- Joins a grape-cutting head to a robot's tool flange and houses its two motors.
- Datum: the flange's centre, x forward, z up.
- Flange: ISO 9409-1-31.5-4-M5, with a 20 mm pilot and a 5 mm pin.
- The head's metal plate, 96 wide, lies on top at z = 26. Four 4.2 mm tapping screws hold it at x = 24 and 56, y = ±43.
- The motors hang from the plate, down to z = −7. They fill y = ±37.5 from x = 10 to 70, and y = ±41.5 from there to x = 128.
- A camera, 42 × 42 × 23, hangs below at (80, 0, −28). It looks 25° up at jaws about 200 mm out. It has two M3 threads, 20 apart, and its 16 × 8 plug must pass inside.
- Fruit and head bend the flange joint with 9 N·m, doubled by jolts.
- Juice and dust. Two a year.

The body is a box with a tilted camera seat, screw posts and a flange, each facing another way. Printed in nylon it is one light piece, and every gram here loads the wrist.

The box is 131 mm long, 96 wide and 43 high, with 3 mm walls beside and below the motors and an open front. Its length matters for strength too. Fruit out at the jaws presses the plate onto the front ends of the side walls, so the four screws behind carry little.

At the flange the wall is 9 mm thick, and the M5 heads are sunk to leave 5 mm under them, clear of the motors. A half disc below the floor completes the seat to 52 mm. The lower two sinks groove the 3 mm floor down to 0.6 mm, too thin for printed nylon by itself. So the sinks end at x = 22, which still lets M5 × 12 screws in, and the half disc runs on to x = 25, to back them with 5 mm. Nylon creeps under screw heads, so these are retightened after the first days.

The front lower edge is bevelled 19 × 14 mm, out of the camera's view. A 22 × 12 mm slot passes its plug.

The part in build123d (millimetres):

```python
"""Tool body."""

import math
from functools import cache
from build123d import *

X, Y, Z = Vector(1, 0, 0), Vector(0, 1, 0), Vector(0, 0, 1)
SIDES = (1, -1)
CUT = Mode.SUBTRACT
CLEAR = {2.5: 2.9, 3: 3.4, 4: 4.5, 5: 5.5, 6: 6.6, 8: 9, 10: 11}  # clearance holes for metric screws
DRAFT = 1.2
ISO_PCD, ISO_PILOT, FLANGE_D, TOOL_BACK, TOOL_SEAT = 31.5, 20, 50, 9, 5  # ISO 9409-1-31.5-4-M5
TOOL_DECK = 26
TOOL_W = 96
TOOL_L = 131
TOOL_FLOOR = -17
TOOL_WALL = 3
TOOL_SINK = 22  # the sinks of the flange's screws end here: an M5 x 12 still goes in, and the floor beyond stays whole
TOOL_SCREWS = [(x, 43 * s) for x in (24, 56) for s in SIDES]
TOOL_CAMERA, TOOL_CAMERA_TILT, TOOL_LEAD_X = (80, 0, -28), 25, 40  # it looks up past the body's bevelled chin, into the jaws


def at(origin=(0, 0, 0), z=Z, x=None):
    """The place at origin whose axes point along z and x."""
    return Location(Plane(origin=origin, z_dir=z, x_dir=x if x is not None else X if abs(Vector(z).X) < 0.9 else Y))


def polar(r, degrees, centre=(0, 0)):
    return centre[0] + r * math.cos(math.radians(degrees)), centre[1] + r * math.sin(math.radians(degrees))


def circle_of(pcd, count, first=0, centre=(0, 0)):
    return [polar(pcd / 2, first + 360 * k / count, centre) for k in range(count)]


def square_of(w, h=None, centre=(0, 0)):
    return [(centre[0] + i * w / 2, centre[1] + j * (h or w) / 2) for i, j in ((-1, -1), (1, -1), (1, 1), (-1, 1))]


def on(spots, z):
    return [(x, y, z) for x, y in spots]


def corners(w, h, r, centre=(0, 0)):
    """A rectangle with round corners, as an outline."""
    return [(x, y, r) for x, y in square_of(w - 2 * r, h - 2 * r, centre)]


def outline(spots, inset=0.0, z=0.0):
    """The face inside round corners (x, y, radius) that are joined by their tangents."""
    spots, edges = [(Vector(x, y, z), r - inset) for x, y, r in spots], []
    normals = []
    for (a, ra), (b, rb) in zip(spots, spots[1:] + spots[:1]):
        normals.append(math.atan2((b - a).Y, (b - a).X) - math.acos((ra - rb) / (b - a).length))
    for k, (centre, r) in enumerate(spots):
        before, after = normals[k - 1], normals[k]
        sweep = (after - before) % math.tau if r > 0 else -((before - after) % math.tau)
        rim = lambda angle, c=centre, r=r: c + Vector(math.cos(angle), math.sin(angle)) * r
        edges.append(Edge.make_three_point_arc(rim(before), rim(before + sweep / 2), rim(after)))
        edges.append(Edge.make_line(rim(after), rim(after, *spots[(k + 1) % len(spots)])))
    return Face(Wire(edges))


def slab(spots, z0, z1, edge=0, inset=0.0, draft=DRAFT, top=None):
    """An outline raised from z0 to z1 with draft, or lofted to a second outline, with its far edge rounded."""
    lean = 0 if top else abs(z1 - z0) * math.tan(math.radians(draft))
    if lean or top:
        solid = Solid.make_loft([outline(spots, inset, z0).outer_wire(), outline(top or spots, inset + lean, z1).outer_wire()], ruled=True)
    else:
        solid = Solid.extrude(outline(spots, inset, z0), (0, 0, z1 - z0))
    return solid.fillet(edge, solid.faces().sort_by(Axis.Z)[-1 if z1 > z0 else 0].edges()) if edge else solid


def peg(d, z0, z1, centre=(0, 0), draft=2):
    """A round boss, d across at z1 and wider by its draft at z0."""
    foot = d / 2 + abs(z1 - z0) * math.tan(math.radians(draft))
    plane = Plane((*centre, z0), x_dir=X, z_dir=Z if z1 > z0 else -Z)
    return Solid.make_cone(foot, d / 2, abs(z1 - z0), plane) if draft else Solid.make_cylinder(d / 2, abs(z1 - z0), plane)


def block(x0, x1, y0, y1, z0, z1, r=0, mode=Mode.ADD):
    """In the open BuildPart: a box, with its edges along Z rounded."""
    (x0, x1), (y0, y1), (z0, z1) = sorted((x0, x1)), sorted((y0, y1)), sorted((z0, z1))
    box = Solid.make_box(x1 - x0, y1 - y0, z1 - z0, Plane((x0, y0, z0)))
    add(box.fillet(r, box.edges().filter_by(Axis.Z)) if r else box, mode=mode)


def discs(d, z0, z1, spots=((0, 0),), mode=Mode.ADD):
    """In the open BuildPart: cylinders along Z."""
    add([peg(d, z0, z1, spot, 0) for spot in spots], mode=mode)


def rod(d, a, b, mode=Mode.ADD):
    """In the open BuildPart: a cylinder from a to b."""
    way = Vector(b) - Vector(a)
    add(Solid.make_cylinder(d / 2, way.length, Plane(a, z_dir=way)), mode=mode)


def prism(points, z0, z1, place=Location()):
    """A polygon raised from z0 to z1."""
    return Solid.extrude(Face(Wire.make_polygon(on(points, z0))), (0, 0, z1 - z0)).moved(place)


ISO_SCREWS, ISO_DOWEL = circle_of(ISO_PCD, 4, 45), (ISO_PCD / 2, 0)
DEPTH_CAMERA, DEPTH_CAMERA_SCREWS = Pos(TOOL_CAMERA) * Rot(0, -TOOL_CAMERA_TILT, 0), [(0, 10 * s) for s in SIDES]


@cache
def make_tool_body():
    half, chin = TOOL_W / 2, (19, 14)
    with BuildPart() as part:
        block(0, TOOL_L, -half, half, TOOL_FLOOR, TOOL_DECK, 2)
        add(peg(FLANGE_D + 2, 0, TOOL_SINK + TOOL_WALL, draft=0).moved(at(z=X)).split(Plane.XY, Keep.BOTTOM))  # completes the seat, and backs the lower sinks
        rod(ISO_PILOT - 0.3, (-4, 0, 0), (0, 0, 0))
        add(slab(corners(23, 34, 3), 0, 20, draft=0).moved(DEPTH_CAMERA))  # the camera's seat
        block(TOOL_BACK, TOOL_L + 1, TOOL_WALL - half, half - TOOL_WALL, TOOL_FLOOR + TOOL_WALL, TOOL_DECK, 1, CUT)
        add(prism([(TOOL_L - chin[0], TOOL_FLOOR), (TOOL_L, TOOL_FLOOR), (TOOL_L, TOOL_FLOOR + chin[1])], -half, half, at(z=-Y)), mode=CUT)
        block(TOOL_L - chin[0] + 2, TOOL_L, TOOL_WALL - half, half - TOOL_WALL, TOOL_FLOOR, 0, mode=CUT)
        for x, y in TOOL_SCREWS:
            block(x - 6, x + 6, y - 5, y + 5, TOOL_FLOOR, TOOL_DECK, 2)
        discs(3.3, TOOL_DECK - 14, TOOL_DECK, TOOL_SCREWS, CUT)
        for d, z in ((CLEAR[3], 0), (6.4, TOOL_WALL)):
            add([peg(d, z, 22, spot, 0).moved(DEPTH_CAMERA) for spot in DEPTH_CAMERA_SCREWS], mode=CUT)
        block(TOOL_LEAD_X - 11, TOOL_LEAD_X + 11, -6, 6, TOOL_FLOOR, 0, 3, CUT)  # passes the camera's USB 3 Micro-B plug, moulded 16 x 8
        for d, (v, w) in [*[(CLEAR[5], spot) for spot in ISO_SCREWS], (5.3, ISO_DOWEL)]:
            rod(d, (-5, v, w), (TOOL_BACK + 1, v, w), CUT)
        for v, w in ISO_SCREWS:  # the heads are sunk, clear of the motors' tags
            rod(10.5, (TOOL_SEAT, v, w), (TOOL_SINK, v, w), CUT)
    return part.part


result = make_tool_body()
```
